The hub joins a prosthetic hand to its turning wrist. Datum: the mouth of the wrist's collar, plus toward the hand; y points out of the palm, z toward the thumb.

- Hand: flat face at +6.5 mm, outline 43 mm round, whose soft skin presses on the hub. Four M3 cap screws, driven from behind, at y 3.5, z ±9.5 and y −6.5, z ±8.5. Two 3 mm dowels at y −1.5, z ±10.5.
- Bush: 32 mm bore, −2.8 to −20.5 mm.
- Front friction washer: 39 mm outside, 32.2 mm bore; under 278 N from a wave spring, it pushes the hub outward from −0.5 mm.
- Behind: a second such friction washer from −21 to −22 mm, then a stop washer from −22 to −23.5 mm with a 3.8 mm wide inward key, then a 32 × 1.5 mm retaining ring.
- A plug holder, 27.7 mm across, enters 6 mm from the rear.
- A cable plug must pass right through: 13 mm.
- Load: 300 N pull, 20 mm off the axis.
- 200 a year.

Nearly every interface here is concentric, so the hub is turned from 6061-T6 bar, then drilled and slotted.

A 43 × 2 mm flange meets the hand's outline. Behind it a 37 mm neck ends at −0.5 mm in the shoulder that the friction washer pushes on. The journal is 31.86 mm and runs back to −28 mm.

The 28 mm bore lets the four screws be driven from inside, and leaves a 4.5 mm floor under their heads. A 13 mm hole in the floor passes the plug. The dowel holes are 3.05 mm, so the hub slides onto pins that are fixed in the hand.

The ring's groove, 30.3 mm across, leaves the thinnest wall, 1.15 mm. Even if the whole 6 N m of tilt reached it where the keyway cuts through, bending would be 6,000 / 650 = 9 MPa. The pull and the spring's push both hang on the ring and add 578 / 101 = 6 MPa, so this alloy is ample.

A 4 mm keyway opens to the rear end, so that the stop washer slides on. A fine line and 24 shallow scallops mark the neck.

The part in build123d (millimetres):

```python
"""Wrist hub."""

import math
from build123d import *

RUN = 0.05  # play of a dowel in its hole
SIDE = 0.1  # play of the retaining ring in its groove
LEAD_IN = 0.3
M3_CLEAR = 3.4
PALM_ROWS = [  # x, little side, thumb side, palm, back, fullness of palm and back
    (6.5, -21.5, 21.5, 21.3, -21.5, 1.9, 2.1), (13.5, -28.5, 28, 20.5, -22, 2.2, 2.4), (22, -33.5, 34, 18.5, -22.5, 2.7, 2.8),
    (32, -36.8, 37, 16.5, -22.8, 3.5, 3.3), (46, -38.6, 38, 14.5, -23, 5, 4.5), (66, -39.6, 39, 13, -22.8, 6.5, 6.2),
    (93.5, -41, 39.8, 13, -21.8, 7, 7)]
PALM_START = PALM_ROWS[0][0]
FLANGE_D, FLANGE_T, NECK_D = 43, 2, 37
NECK_SEAM_X, NECK_SEAM_W, NECK_SEAM_DEPTH = 2.3, 0.5, 0.25
SCALLOPS, SCALLOP_D, SCALLOP_DEPTH, SCALLOP_END = 24, 6, 0.6, 0.6  # round the neck's rear edge
JOURNAL_D, HUB_BORE, HUB_FLOOR, HUB_END = 32, 28, 2, -28
CABLE_BORE = 13
WRIST_SCREWS = [(y, side * z) for y, z in ((3.5, 9.5), (-6.5, 8.5)) for side in (-1, 1)]  # driven from inside the hub
WRIST_DOWELS = [(-1.5, side * 10.5) for side in (-1, 1)]
WRIST_DOWEL_D = 3
COLLAR_L = 21
NECK_X = -0.5
JOURNAL_PLAY = 0.14
FRICTION_T = 1
STOP_WASHER_T = 1.5
KEY_W = 4
RING_GROOVE, RING_T = 30.3, 1.5  # DIN 471 32 x 1.5; the spring seats it on the groove's rear wall


def polar(r, degrees):
    return Vector(r * math.cos(math.radians(degrees)), r * math.sin(math.radians(degrees)))


def block(xs, ys, zs):
    return Solid.make_box(*(abs(b - a) for a, b in (xs, ys, zs)), Plane((min(xs), min(ys), min(zs))))


def rod(d, start, way, length):
    return Solid.make_cylinder(d / 2, length, Plane(origin=start, z_dir=way))


def cone(d, start, way):
    """A 90 degree countersink of that diameter."""
    return Solid.make_cone(d / 2, 0, d / 2, Plane(origin=start, z_dir=way))


def turned(profile):
    """A body of revolution about x through points (x, diameter)."""
    with BuildPart() as part:
        with BuildSketch():
            Polygon(*[(x, d / 2) for x, d in profile], align=None)
        revolve(axis=Axis.X)
    return part.part


STOP_WASHER_X = -COLLAR_L - FRICTION_T
RING_X = STOP_WASHER_X - STOP_WASHER_T


def scallop_centres():
    return [polar((NECK_D + SCALLOP_D) / 2 - SCALLOP_DEPTH, 360 * k / SCALLOPS) for k in range(SCALLOPS)]


flange, journal = PALM_START - FLANGE_T, JOURNAL_D - JOURNAL_PLAY
groove, seam, seam_d = (RING_X + SIDE, RING_X - RING_T), (NECK_SEAM_X + NECK_SEAM_W / 2, NECK_SEAM_X - NECK_SEAM_W / 2), NECK_D - 2 * NECK_SEAM_DEPTH
with BuildPart() as hub:
    add(turned([(PALM_START, CABLE_BORE), (PALM_START, FLANGE_D), (flange, FLANGE_D), (flange, NECK_D),
                (seam[0], NECK_D), (seam[0], seam_d), (seam[1], seam_d), (seam[1], NECK_D), (NECK_X, NECK_D), (NECK_X, journal),
                (groove[0], journal), (groove[0], RING_GROOVE), (groove[1], RING_GROOVE), (groove[1], journal), (HUB_END + 0.8, journal), (HUB_END, journal - 1.6),
                (HUB_END, HUB_BORE + 2 * LEAD_IN), (HUB_END + LEAD_IN, HUB_BORE), (HUB_FLOOR, HUB_BORE), (HUB_FLOOR, CABLE_BORE)]))
    add([rod(SCALLOP_D, (SCALLOP_END, at.X, at.Y), (-1, 0, 0), 3) for at in scallop_centres()], mode=Mode.SUBTRACT)
    add(block((HUB_END, STOP_WASHER_X + 0.5), (-KEY_W / 2, KEY_W / 2), (0, 20)), mode=Mode.SUBTRACT)
    add([rod(M3_CLEAR, (HUB_FLOOR, y, z), (1, 0, 0), PALM_START) for y, z in WRIST_SCREWS], mode=Mode.SUBTRACT)
    for y, z in WRIST_DOWELS:
        mouth, seat_d = (PALM_START, y, z), WRIST_DOWEL_D + RUN
        add([rod(seat_d, mouth, (-1, 0, 0), PALM_START - HUB_FLOOR), cone(seat_d + 2 * LEAD_IN, mouth, (-1, 0, 0))], mode=Mode.SUBTRACT)

result = hub.part
```
